Crew steady a submersible's sampling canister by hand as it is lowered into its mount, and two grips side by side serve for this, so two are made a year. The canister is an upright thin stainless cylinder, 280 mm in outside diameter. Measured up from its floor, a band 3 mm proud surrounds it from 490 to 506 mm, and a flange 18 mm proud begins at 574 mm. The two grips stand 10° apart round the canister. Each should take a 300 N pull at its middle, with room for fingers behind it, and live permanently in sea water.

A long grip lets the hands move as the canister goes down, so I span 260 mm, with the feet at 280 and 540 mm. That bridges the raised band and keeps the upper foot clear of the flange.

The rod is 12 mm 316. Taken as a simple beam, a 300 N pull at mid span gives 300 × 0.26 / 4 = 19.5 N m, or 115 MPa on a section modulus of 170 mm³. That is safe for 316, and the welded feet make the true figure lower.

The rod's centre stands 36 mm off the shell. This leaves 30 mm for fingers, and 27 mm where it crosses the band. Two bends of 18 mm radius, one and a half diameters, form the U in one plane.

Bent rod needs no special tool and has no sharp edges. The same stainless as the shell avoids a mixed weld and needs no paint where hands wear it.

The model, in CadQuery:

```python
"""Canister handle."""

import cadquery as cq

GAP = 0.2  # root gap of a fitted weld
ROD_BEND = 1.5  # diameters
HANDLE_D = 12
CANISTER_D = 280
CANISTER_L = 580
CANISTER_R = CANISTER_D / 2
GAUGE_PATH = [
    (CANISTER_R + GAP / 2, 0, CANISTER_L - 300),
    (CANISTER_R + 36, 0, CANISTER_L - 300),
    (CANISTER_R + 36, 0, CANISTER_L - 40),
    (CANISTER_R + GAP / 2, 0, CANISTER_L - 40),
]
radius = ROD_BEND * HANDLE_D

x0, _, z0 = GAUGE_PATH[0]
x1, _, z1 = GAUGE_PATH[2]

path = (
    cq.Workplane("XZ")
    .moveTo(x0, z0)
    .lineTo(x1 - radius, z0)
    .tangentArcPoint((x1, z0 + radius), relative=False)
    .lineTo(x1, z1 - radius)
    .tangentArcPoint((x1 - radius, z1), relative=False)
    .lineTo(x0, z1)
)

result = cq.Workplane("YZ", origin=GAUGE_PATH[0]).circle(HANDLE_D / 2).sweep(path)
```
